- Lower half of a chamber in which a curled, springy feather lure turns and slips out of side openings. It also holds the lure's motor.
- Datum: floor, hub axis, X at 0° (mm).
- Openings: six, 60° apart from -106°, 23.4 wide; chamber floor 36.8.
- Upper half meets it at 42.5: 2.6 screws at radius 75.5, -76°/44°/164°; 3.3 hole and slot at radius 76, -6°/114°.
- Motor below: 12 x 10, front at 34.8, first 9 open gears. A 7 drive shaft turns on the axis; flange above at 40, hub skirt at 37.8.
- Motor cover: 2.2 screws, x ±13, height 28.
- Lower shell: seats at (±46, ±29), height 27, 2.6 screws.
- Band: 165.8 bore; six 1.4 keys midway between openings, inward to radius 80.
- A 9.8 x 4.5 plug passes at radius 66, 44°; six 1.2 leads run beneath.
- Bears 60 N from above. Hair gets in. 50,000 yearly.

The lure has to slide along these walls, so the chamber side comes from a polished cavity, and the walls run into the floor in a 5.5 mm radius. I choose ABS with 2 mm walls and a straight pull.

From each opening the walls run inward at 20° to its axis and meet in noses of 12 mm radius, about 55 mm from the centre. Wherever the lure's tip lands, a wall leads it to an opening.

On the axis a collar with a 7.25 mm bore guides the shaft. It rises to 39.6 mm, above the hub's skirt edge, so hair has no straight way in.

Underneath, a pocket runs down to 24 mm and covers the open gears. Four bosses stand on the lower shell's seats and two take the cover. A comb grips the leads.

The lobes between the openings carry two pegs, the screw holes, the plug's slot and notches for the band's keys.

CAD program (build123d, mm):

```python
"""Deck."""

import math
from build123d import *

HEADING = 16
DRAFT, RIB_DRAFT, PIN_DRAFT = 1, 0.6, 0.5
WALL = 2
RIB = 1.4
LEAD_IN = 0.4  # chamfer at pilots, spigots and shaft ends
ROOT = 0.5  # how far a rib or boss is sunk into its wall
RUNNING_PLAY = 0.25  # of a journal in its moulded bearing
BIG_PILOT = 2.05
BIG_CLEAR = 3.2
BIG_BOSS = 5.6
SMALL_PILOT = 1.7
SMALL_BOSS = 4.7
BAND_R = 85
BAND_Z = 42.5
PORTS = 6
PORT_W = 24
PORT_H = 12
PORT_PITCH = 360 / PORTS
FRONT_PORT = -90 - HEADING
PORT_ANGLES = [FRONT_PORT + k * PORT_PITCH for k in range(PORTS)]
LOBE_ANGLES = [a + PORT_PITCH / 2 for a in PORT_ANGLES]
KEY_R, KEY_W, KEY_PLAY = 80, 1.4, 0.3  # ribs inside the band
TRAY_R = 82.5
MOUTH_STEP = 0.3  # each funnel ends so far inside its port's outline all round, so the feather's tip meets no edge of the band
MOUTH_W, MOUTH_H = PORT_W - 2 * MOUTH_STEP, PORT_H - 2 * MOUTH_STEP
WALL_FLARE, WALL_DRAFT, NOSE_R, COVE_R = 20, 2, 12, 5.5
CHAMBER_FLOOR = BAND_Z - MOUTH_H / 2
DECK_Z = CHAMBER_FLOOR - WALL
DECK_SCREW_R = 75.5
DECK_SCREW_ANGLES = LOBE_ANGLES[0::2]
PEG_R, PEG_ANGLES, PEG_D, PEG_H = 76, [LOBE_ANGLES[1] + 10, LOBE_ANGLES[3] + 10], 3, 3.5
RISER_R = 66
RISER_ANGLE = LOBE_ANGLES[2]
RISER_W = 5.5
RISER_L = 11
COLLAR_WALL = 1.3
DECK_COLLAR_TOP = 39.6
BOWL_WELLS, BOWL_WELL_Z = [(x, y) for x in (-46, 46) for y in (-29, 29)], 27
MOTOR_W = 12
MOTOR_H = 10
MOTOR_PLAY = 0.15
POCKET_Z = 24  # lower edge of the deck's pocket round the open gears
COVER_SCREWS = [(-13, 0), (13, 0)]
COVER_SEAT_Z = 28
DRIVE_D = 7
COMB_H = 3.8
COMB_PITCH = 2.2
COMB_SLOT = 1
TOP_COMB_X, TOP_COMB_Y, TOP_SLOTS = 15, 60, 6


def polar(radius, angle):
    return radius * math.cos(math.radians(angle)), radius * math.sin(math.radians(angle))


def lean(height, draft=DRAFT):
    return abs(height) * math.tan(math.radians(draft))


def turned(points):
    """A solid of revolution about Z from (r, z) corners."""
    with BuildPart() as body:
        with BuildSketch(Plane.XZ):
            with BuildLine():
                Polyline(*points, close=True)
            make_face()
        revolve(axis=Axis.Z)
    return body.part


def post(d, root, tip, draft=RIB_DRAFT, chamfer=0):
    """A drafted round post, or the room of a hole, that is d across at its tip."""
    end = [(d / 2, tip - math.copysign(chamfer, tip - root)), (d / 2 - chamfer, tip)] if chamfer else [(d / 2, tip)]
    return turned([(0, root), (d / 2 + lean(tip - root, draft), root), *end, (0, tip)])


def pilot(d, mouth, end, draft=0.0, chamfer=LEAD_IN):
    """The room of a cored hole with a lead-in at its mouth."""
    r = d / 2 + lean(end - mouth, draft)
    return turned([(0, mouth), (r + chamfer, mouth), (r, mouth + math.copysign(chamfer, end - mouth)), (d / 2, end), (0, end)])


def screw_pilot(d, mouth, end):
    """The room of a drafted pilot hole that is d across where the screw's thread bites."""
    return pilot(d - 2 * lean(abs(end - mouth) - d, PIN_DRAFT), mouth, end, PIN_DRAFT)


def drafted(sketch, root, tip, draft=RIB_DRAFT):
    """The sketch, lying at height root, drawn to height tip with draft."""
    prism = Solid.extrude(sketch.faces()[0], (0, 0, abs(tip - root)))
    solid = prism.draft(prism.faces().sort_by(Axis.Z)[1:-1], Plane.XY, draft)
    return (solid if tip > root else solid.mirror(Plane.XY)).moved(Location((0, 0, root)))


def block(x0, x1, y0, y1, root, tip, draft=RIB_DRAFT, corner=0):
    """A drafted rib or pocket, with its sizes at the root."""
    with BuildSketch() as plan:
        with Locations(((x0 + x1) / 2, (y0 + y1) / 2)):
            RectangleRounded(x1 - x0, y1 - y0, corner) if corner else Rectangle(x1 - x0, y1 - y0)
    return drafted(plan.sketch, root, tip, draft)


def centred(length, width, root, tip, draft=RIB_DRAFT, corner=0):
    return block(-length / 2, length / 2, -width / 2, width / 2, root, tip, draft, corner)


def level_edges(builder, z):
    return builder.edges().filter_by(lambda edge: all(abs((edge @ t).Z - z) < 0.01 for t in (0, 0.5, 1)))


def around(radius, angles):
    return Locations(*[Location((*polar(radius, a), 0), (0, 0, a)) for a in angles])


def star_room(level, grow=0.0):
    """One tray's half of the lure chamber, from the seam to its floor or roof at level, grown all round."""
    flare, half = math.radians(WALL_FLARE), math.radians(PORT_PITCH / 2)
    tip = math.sqrt(TRAY_R**2 - (MOUTH_W / 2)**2) + (MOUTH_W / 2 + grow / math.cos(flare)) / math.tan(flare)
    nose = tip * math.sin(flare) / math.sin(flare + half)
    with BuildSketch() as plan:
        Polygon(*[p for port, lobe in zip(PORT_ANGLES, LOBE_ANGLES) for p in (polar(tip, port), polar(nose, lobe))], align=None)
        fillet(plan.vertices().sort_by_distance((0, 0, 0))[:PORTS], NOSE_R - grow)
        fillet(plan.vertices().sort_by_distance((0, 0, 0))[-PORTS:], COVE_R + 2 + grow)
    with BuildPart() as room:
        add(drafted(plan.sketch, BAND_Z, level + math.copysign(grow, level - BAND_Z), WALL_DRAFT))
        fillet(room.edges().group_by(Axis.Z)[-1 if level > BAND_Z else 0], COVE_R + grow)
    return room.part


def tray_rim(far):
    """What a tray may fill inside the band, from the seam to far."""
    return turned([(0, BAND_Z), (TRAY_R, BAND_Z), (TRAY_R - lean(far - BAND_Z), far), (0, far)])


def comb_tooth(root, tip):
    with BuildPart() as tooth:
        add(centred(COMB_PITCH - COMB_SLOT, 3, root, tip))
        chamfer(level_edges(tooth, tip).filter_by(Axis.Y), 0.3)
    return tooth.part


def riser_hole(root, tip, grow=0.0):
    return centred(RISER_W + 2 * grow, RISER_L + 2 * grow, root, tip, corner=1 + grow)


def key_notch(root, tip):
    return Solid.make_box(BAND_R - KEY_R, KEY_W + 2 * KEY_PLAY, tip - root, Plane((KEY_R - 2 * KEY_PLAY, -KEY_W / 2 - KEY_PLAY, root)))


root = DECK_Z + ROOT
with BuildPart() as deck:
    add(star_room(CHAMBER_FLOOR, WALL))
    add(post(2 * BAND_R, BAND_Z, BAND_Z - WALL, 0))
    add(tray_rim(DECK_Z - 1), mode=Mode.INTERSECT)
    # Bosses for the bowl
    with Locations(*BOWL_WELLS):
        add(post(BIG_BOSS, DECK_Z + 3, BOWL_WELL_Z, chamfer=LEAD_IN))
        add(screw_pilot(BIG_PILOT, BOWL_WELL_Z, root), mode=Mode.SUBTRACT)
    add(star_room(CHAMBER_FLOOR), mode=Mode.SUBTRACT)
    # Pocket of the lure motor, and the collar in which the drive shaft turns
    wide, deep = MOTOR_W + 2 * MOTOR_PLAY, MOTOR_H + 2 * MOTOR_PLAY
    add(centred(wide + 2 * RIB, deep + 2 * RIB, root, POCKET_Z, corner=RIB))
    add(centred(wide + 0.1, deep + 0.1, POCKET_Z, DECK_Z), mode=Mode.SUBTRACT)
    add(post(DRIVE_D + RUNNING_PLAY + 2 * COLLAR_WALL + 0.4, CHAMBER_FLOOR - ROOT, DECK_COLLAR_TOP))
    add(pilot(DRIVE_D + RUNNING_PLAY, DECK_COLLAR_TOP, DECK_Z, RIB_DRAFT), mode=Mode.SUBTRACT)
    # Bosses for the cover, and the comb for the lure's and the button's lead
    with Locations(*COVER_SCREWS):
        add(post(SMALL_BOSS, root, COVER_SEAT_Z))
        add(screw_pilot(SMALL_PILOT, COVER_SEAT_Z, root), mode=Mode.SUBTRACT)
    with Locations((TOP_COMB_X, TOP_COMB_Y)), GridLocations(COMB_PITCH, 0, TOP_SLOTS + 1, 1):
        add(comb_tooth(root, DECK_Z - COMB_H))
    # In the lobes: pegs and screw holes for the guide, the button lead's slot, notches for the band
    with around(PEG_R, PEG_ANGLES):
        add(post(PEG_D, BAND_Z - ROOT, BAND_Z + PEG_H, chamfer=LEAD_IN))
    with around(DECK_SCREW_R, DECK_SCREW_ANGLES):
        add(post(BIG_CLEAR, BAND_Z, BAND_Z - WALL, 0), mode=Mode.SUBTRACT)
    with around(RISER_R, [RISER_ANGLE]):
        add(riser_hole(BAND_Z - WALL, BAND_Z), mode=Mode.SUBTRACT)
    with around(0, LOBE_ANGLES):
        add(key_notch(BAND_Z - WALL, BAND_Z), mode=Mode.SUBTRACT)

result = deck.part
```
